This shoulder of a survey drone's fuselage carries the left wing, which the crew plugs in and releases by thumb. Datum: x from the centreline, y aft from the wing's leading edge, z from its chord plane; mm.

- Fill the side's opening, y −4 to 330, from z −15 up to the deck's edge at x 104, on the given fuselage lines.
- Meet the wing at x 129: chord 286, thickness 45.8, camber 11.4.
- Hold a Ø34 spar sleeve at y 120, z 9.
- Admit a Ø16 spar at y 218, z 8, as far as x 75.
- Hold a 34 × 15 socket, 20 deep, at y 157, z 10; an M3 screw at x 119 secures it from above.
- Admit a Ø8 latch pin at y 190, z 9. An 18 × 3 plate at x 113 slides 2 down on a Ø3 dowel at z 20, over a Ø6 spring between z −13 and −1.
- Seat 5 × 1.5 foam tape for the hatches, ahead of y 30 and behind y 330.
- Carry 515 N vertically; keep rain out.
- 150 a year.

Sockets in one direction, a latch shaft in another and lips behind the skin would need a mould with several slides. For 150 a year I sinter the whole shoulder in PA12.

The outer wall is 2 mm. Lips reach 8 to 12 mm behind the neighbouring skins for bonding and carry the grooves for the hatch tape.

The sleeve sits in a boss 26 mm long with 2.4 mm walls. Its bearing pressure is 515 / (34 × 26) = 0.6 MPa. The rear socket is 16.3 mm high but 16.9 mm wide: it holds the wing's angle, while the extra width keeps two parallel spars from binding. A 1.5 mm lead-in helps the crew find it.

Rain enters at the latch button and the socket's screw. Both stand in wells whose walls rise to the outer skin, so the water stays out of the bay. The latch's well empties through a 4 mm drain below the wing.

CAD program (CadQuery, mm):

```python
"""Left wing root. Here z = 0 lies 467 mm below the wing's chord plane."""

import functools
import math
import cadquery as cq

GLUE = 0.1  # bond line
SLIP = 0.3
SEAM = 0.4  # gap each side of a hatch's edge
HULL_ROWS = [
    (-562, 336, 9, 333, 13, 323, 9, 310, 3, 4, 4),
    (-545, 359, 19, 353, 32, 324, 20, 293, 8, 8, 11),
    (-500, 391, 46, 383, 60, 330, 40, 279, 12, 12, 20),
    (-390, 438, 92, 425, 103, 350, 80, 268, 12, 16, 30),
    (-240, 472, 121, 457, 123, 360, 115, 262, 4, 18, 34),
    (-80, 493, 127, 479, 127, 365, 127, 260, 0, 19, 34),
    (110, 510, 127, 501, 127, 365, 127, 260, 0, 19, 34),
    (330, 481, 127, 468, 127, 365, 127, 260, 0, 19, 34),
    (530, 467, 107, 456, 107, 370, 103, 273, 1, 18, 32),
    (780, 458, 74, 451, 75, 378, 68, 299, 5, 16, 26),
    (960, 446, 57, 440, 59, 375, 49, 314, 9, 16, 20),
    (1122, 420, 40, 413, 50, 368, 37, 321, 9, 16, 16),
]
NOSE_Y = HULL_ROWS[0][0]
DEADRISE = 3  # degrees of V in the belly, which is the draft of the side moulds
SHELL, FAIRING_WALL = 1.5, 2
LIP_OUT, LIP_IN, LIP = SHELL + 0.15, 4, 12  # lips lie between these depths under the skin
GASKET_W = 5
GASKET_SEAT = SHELL + 1.05
CHINE = 2.45  # where the hatches end on a section, from 0 at the crown to 10 at the keel
NOSE_JOINT, DECK_FRONT, DECK_REAR, DECK_SILL, DECK_HALF = -391, -4, 330, 452, 104
FRONT_HATCH, REAR_HATCH = (NOSE_JOINT, 30), (DECK_REAR, 815)
LEDGE = 8
WING_Z = 467
ROOT_X = 129
TIP_X = 1875
WING = ((ROOT_X, 0, 286, 45.8, 11.4), (TIP_X, 92, 194, 31, 7.8))
MAIN_SPAR = (120, 9, 30, 2, 2, 1036)
REAR_SPAR = (218, 8, 16, 1, 75, 604)
SLEEVE_D = 34
WING_PLUG_Y, WING_PLUG_Z, WING_PLUG = 157, 10, (34, 15)
SOCKET_SCREW_X, SOCKET_SCREW_Z = 119, WING_PLUG_Z + WING_PLUG[1] / 2 + 10
LATCH_X, LATCH_Y, LATCH_Z, LATCH_PLATE, LATCH_TRAVEL = 113, 190, 9, (18, 3), 2
LATCH_PIN_D = 8
LATCH_BOTTOM = -10
LATCH_DOWEL = 11
SPRING_D = 6
SPRING_FITTED = 12
FAR = 2000


def rod(plane, at, d, length):
    """A cylinder from a point, along the normal of the named plane."""
    return cq.Workplane(plane, origin=at).circle(d / 2).extrude(length)


def block(xs, ys, zs):
    (x0, x1), (y0, y1), (z0, z1) = xs, ys, zs
    return cq.Workplane("XY", origin=(x0, y0, z0)).box(x1 - x0, y1 - y0, z1 - z0, centered=False)


def about(middle, size):
    return middle - size / 2, middle + size / 2


ALL = about(0, 2 * FAR)


def rounded(at, width, height, radius, length):
    """A bar along x with rounded corners."""
    section = cq.Sketch().rect(width, height).vertices().fillet(radius)
    return cq.Workplane("YZ", origin=at).placeSketch(section).extrude(length)


def between(rows, at):
    """A row at any station, on curves that pass through the given rows and never overshoot them."""
    def rate(i):
        return [(b - a) / (rows[i + 1][0] - rows[i][0]) for a, b in zip(rows[i][1:], rows[i + 1][1:])]

    def slope(i):
        if i in (0, len(rows) - 1):
            return rate(min(i, len(rows) - 2))
        return [2 * p * q / (p + q) if p * q > 0 else 0 for p, q in zip(rate(i - 1), rate(i))]

    k = max(min(sum(r[0] <= at for r in rows) - 1, len(rows) - 2), 0)
    h = rows[k + 1][0] - rows[k][0]
    t = (at - rows[k][0]) / h
    return [(1 + 2 * t) * (1 - t) ** 2 * a + t * (1 - t) ** 2 * h * p + t * t * (3 - 2 * t) * b + t * t * (t - 1) * h * q
            for a, b, p, q in zip(rows[k][1:], rows[k + 1][1:], slope(k), slope(k + 1))]


def curve(points):
    return cq.Edge.makeSpline(points, parameters=list(range(len(points))))


def station(y):
    """Stations crowd toward the nose, which rounds it."""
    return math.sqrt(y - NOSE_Y + 4)


def stations(y0, y1):
    """The sections of a loft, with two more close to each end."""
    count = max(4, round(station(y1) - station(y0)), round((y1 - y0) / 30))
    steps = [0.1, 0.4, *range(1, count), count - 0.4, count - 0.1]
    return [y0, *((station(y0) + (station(y1) - station(y0)) * k / count) ** 2 + NOSE_Y - 4 for k in steps), y1]


@functools.cache
def hull_net(y):
    """The control points x + iz of the half section at y, from the crown to the keel."""
    top, cx, cz, sx, sz, bx, keel, rise, chine_blend, bilge_blend = between([(station(r[0]), *r[1:]) for r in HULL_ROWS], station(y))
    vee = math.tan(math.radians(DEADRISE)) * bx
    crown, chine, side = complex(0.45 * cx, top - 0.2 * (top - cz)), complex(cx, cz), complex(sx, sz)
    bilge, belly = complex(bx, keel + vee + rise), complex(0.4 * bx, keel + 0.4 * vee + 0.1 * rise)

    def toward(a, b, blend):
        return a + (b - a) * min(blend / abs(b - a), 0.62)

    return [-crown.conjugate(), 1j * top, crown, toward(chine, crown, chine_blend), chine, toward(chine, side, chine_blend), side,
            toward(bilge, side, bilge_blend), bilge, toward(bilge, belly, bilge_blend), belly, 1j * keel, 2j * keel - belly]


def hull_frame(y, u):
    """The point of the skin at y, u (0 crown, 10 keel), and its outward normal."""
    def point(y, u):
        k = max(min(int(u), 9), 0)
        t = u - k
        weights = ((1 - t) ** 3, 3 * t ** 3 - 6 * t * t + 4, -3 * t ** 3 + 3 * t * t + 3 * t + 1, t ** 3)
        return sum(p * w for p, w in zip(hull_net(y)[k:], weights)) / 6

    here, across = point(y, u), 1j * (point(y, u + 0.01) - point(y, u - 0.01))
    across /= abs(across)
    flare = ((point(y + 0.1, u) - point(y - 0.1, u)) / across).real / 0.2
    return cq.Vector(here.real, y, here.imag), cq.Vector(across.real, -flare, across.imag).normalized()


def hull_point(y, u, inset=0.0):
    """The point in the same section that lies inset under the skin."""
    point, normal = hull_frame(y, u)
    depth = inset / (1 - normal.y ** 2)
    if u == 10:
        return cq.Vector(0, y, point.z - inset / normal.z)
    return cq.Vector(point.x - normal.x * depth, y, point.z - normal.z * depth)


def hull_wire(y, inset):
    half = [hull_point(y, k / 2, inset) for k in range(21)]
    other = [cq.Vector(-p.x, y, p.z) for p in half]
    return cq.Wire.assembleEdges([curve(other[:15:-1]), curve(other[16:0:-1] + half[:17]), curve(half[16:])])


@functools.cache
def hull(inset, y0, y1):
    """All of the fuselage from y0 to y1 that lies deeper than inset."""
    return cq.Workplane(obj=cq.Solid.makeLoft([hull_wire(y, inset) for y in stations(y0, y1)]))


def over_hatch(y0, y1, margin):
    """The opening between the chines from y0 to y1, wider by the margin."""
    edge = [(hull_point(y, CHINE).x + margin, y) for y in stations(y0, y1)]
    other = [(-x, y) for x, y in reversed(edge)]
    return (
        cq.Workplane("XY", origin=(0, 0, 395))
        .spline(edge)
        .lineTo(*other[0])
        .spline(other)
        .close()
        .extrude(FAR - 395)
    )


def foil_point(row, t, inset=0.0, edge=1.1):
    """The point y + iz of a NACA four-digit section; t runs from -1 (lower trailing edge) round the nose to 1."""
    def point(t):
        nose, chord, thickness, camber = row
        s = t * t
        half = 5 * thickness * (0.2969 * abs(t) - 0.126 * s - 0.3516 * s ** 2 + 0.2843 * s ** 3 - 0.1036 * s ** 4) + edge * s
        return complex(nose + chord * s, camber * (1 - ((s - 0.4) / (0.4 if s < 0.4 else 0.6)) ** 2) + math.copysign(half, t))

    along = point(t + 1e-4) - point(t - 1e-4)
    return point(t) - 1j * inset * along / abs(along)


def foil(row, x0, x1, inset=0.0, cut=None):
    """The section from x0 to x1, inset under the skin and cut off at a y."""
    end = math.sqrt((cut - row[0]) / row[1]) if cut else 1
    points = [foil_point(row, end * k / 16, inset) for k in range(-16, 17)]
    ends = [complex(row[0] + row[1] * end ** 2, p.imag) for p in (points[0], points[-1])]
    around = [(p.real, p.imag) for p in (ends[0], *points[1:-1], ends[1])]
    return (
        cq.Workplane("YZ", origin=(x0, 0, 0))
        .spline(around, parameters=list(range(len(around))))
        .close()
        .extrude(x1 - x0)
    )


def spar_socket(spar, x0, x1):
    """Room for a panel's second tube: close in height, with more play along the chord."""
    height = spar[2] + SLIP
    return rounded((x0, *spar[:2]), height + 2 * SLIP, height, height / 2 - 0.01, x1 - x0)


def deck_notch(inset=0.0):
    """The cut-out in each side for its wing root."""
    return (
        block((DECK_HALF + inset, FAR), (DECK_FRONT + inset, DECK_REAR - inset), (DECK_SILL + inset, 600))
        .edges("|X and <Z")
        .fillet(8 - inset)
    )


def gasket_band(span, play=0.0):
    """The strip just inside a hatch's edge."""
    outer, inner = (over_hatch(span[0] + inset, span[1] - inset, -inset) for inset in (1.5 - play, 1.5 + GASKET_W + play))
    return outer.cut(inner)


def gasket_groove(span):
    return gasket_band(span, 0.3).cut(hull(GASKET_SEAT, *span))


def make_left_wing_root():
    """The shoulder of the fuselage, with the stub, sockets and latch housing for one wing."""
    y0, y1 = DECK_FRONT - LIP, DECK_REAR + LIP
    spring_z = LATCH_Z + LATCH_BOTTOM - SPRING_FITTED
    drain = (LATCH_X, LATCH_Y, spring_z + 2.5)
    screw_at = (SOCKET_SCREW_X, WING_PLUG_Y, SOCKET_SCREW_Z)

    lips = (
        hull(LIP_OUT, y0, y1)
        .intersect(block((DECK_HALF - LEDGE, FAR), ALL, (DECK_SILL - LIP, FAR)))
        .cut(hull(LIP_IN, y0 - 1, y1 + 1))
        .cut(block((DECK_HALF + 3, FAR), (FRONT_HATCH[1] + LEDGE, DECK_REAR - LEDGE), (DECK_SILL + 4, FAR)))
        .cut(over_hatch(y0 - 2, FRONT_HATCH[1] - LIP, -LEDGE))
        .cut(gasket_groove(FRONT_HATCH))
        .cut(gasket_groove(REAR_HATCH))
    )

    bosses = (
        foil(WING[0][1:], ROOT_X - 6, ROOT_X - 3, 1.5, 262)
        .union(rod("YZ", (ROOT_X - 4, *MAIN_SPAR[:2]), SLEEVE_D + 5, -26))
        .union(rod("YZ", (ROOT_X - 4, *REAR_SPAR[:2]), REAR_SPAR[2] + 5, -(ROOT_X - 1 - REAR_SPAR[4])))
        .union(block((ROOT_X - 20, ROOT_X - 4), about(WING_PLUG_Y, WING_PLUG[0] + 4), about(WING_PLUG_Z, WING_PLUG[1] + 4)))
        .union(rod("YZ", drain, 7, ROOT_X - 3 - LATCH_X))
        .union(block((LATCH_X - 14, ROOT_X - 4.5), about(LATCH_Y, LATCH_PLATE[0] + 5), (spring_z - 3, LATCH_Z + 10)))
        .translate((0, 0, WING_Z))
    )

    # their walls rise into the skin, and keep the rain at the button and at the screw out of the bay
    wells = (
        block((LATCH_X - 8, ROOT_X - 4.5), about(LATCH_Y, LATCH_PLATE[0] + 5), (WING_Z + LATCH_Z, FAR))
        .union(rod("XY", (SOCKET_SCREW_X, WING_PLUG_Y, WING_Z + WING_PLUG_Z), 9, 40))
        .intersect(hull(SHELL, y0, y1))
    )

    bores = (
        rod("YZ", (0, *MAIN_SPAR[:2]), SLEEVE_D + 2 * GLUE, ROOT_X + 1)
        .union(spar_socket(REAR_SPAR, REAR_SPAR[4] - 1, ROOT_X + 1))
        .union(rounded((ROOT_X - 21, WING_PLUG_Y, WING_PLUG_Z), WING_PLUG[0] + 2 * GLUE, WING_PLUG[1] + 2 * GLUE, 2, 22))
        .union(block(about(LATCH_X, LATCH_PLATE[1] + 0.4), about(LATCH_Y, LATCH_PLATE[0] + 0.5),
                     (LATCH_Z + LATCH_BOTTOM - LATCH_TRAVEL - 1, FAR)))
        .union(rod("XY", (LATCH_X, LATCH_Y, spring_z), SPRING_D + 0.6, 100))
        .union(rod("YZ", (LATCH_X - 12, LATCH_Y, LATCH_Z), LATCH_PIN_D + 2 * SLIP, 40))
        .union(rod("YZ", (LATCH_X - 6, LATCH_Y, LATCH_Z + LATCH_DOWEL), 3 + GLUE, 40))
        .union(rod("YZ", drain, 4, 40))  # the latch's well is closed toward the bay, and drains under the wing
        .union(rod("XY", screw_at, 6.5, 20))
        .union(rod("XY", screw_at, 4, -(SOCKET_SCREW_Z - WING_PLUG_Z)))
        .translate((0, 0, WING_Z))
    )

    stub = foil(WING[0][1:], ROOT_X - 22, ROOT_X).translate((0, 0, WING_Z)).cut(hull(SHELL, y0, y1))

    # a chamfer at the mouth of the rear spar's bore
    mouth = (REAR_SPAR[2] + SLIP) / 2
    lead_in = cq.Solid.makeCone(
        mouth + 1.5, mouth, 1.5, cq.Vector(ROOT_X, REAR_SPAR[0], WING_Z + REAR_SPAR[1]), cq.Vector(-1, 0, 0)
    )

    return (
        hull(0, y0, y1)
        .intersect(deck_notch(GLUE))
        .cut(hull(FAIRING_WALL, y0, y1))
        .cut(over_hatch(y0, FRONT_HATCH[1], SEAM))
        .union(stub)
        .union(lips)
        .union(bosses)
        .union(wells)
        .cut(bores)
        .cut(lead_in)
    )


result = make_left_wing_root()
```
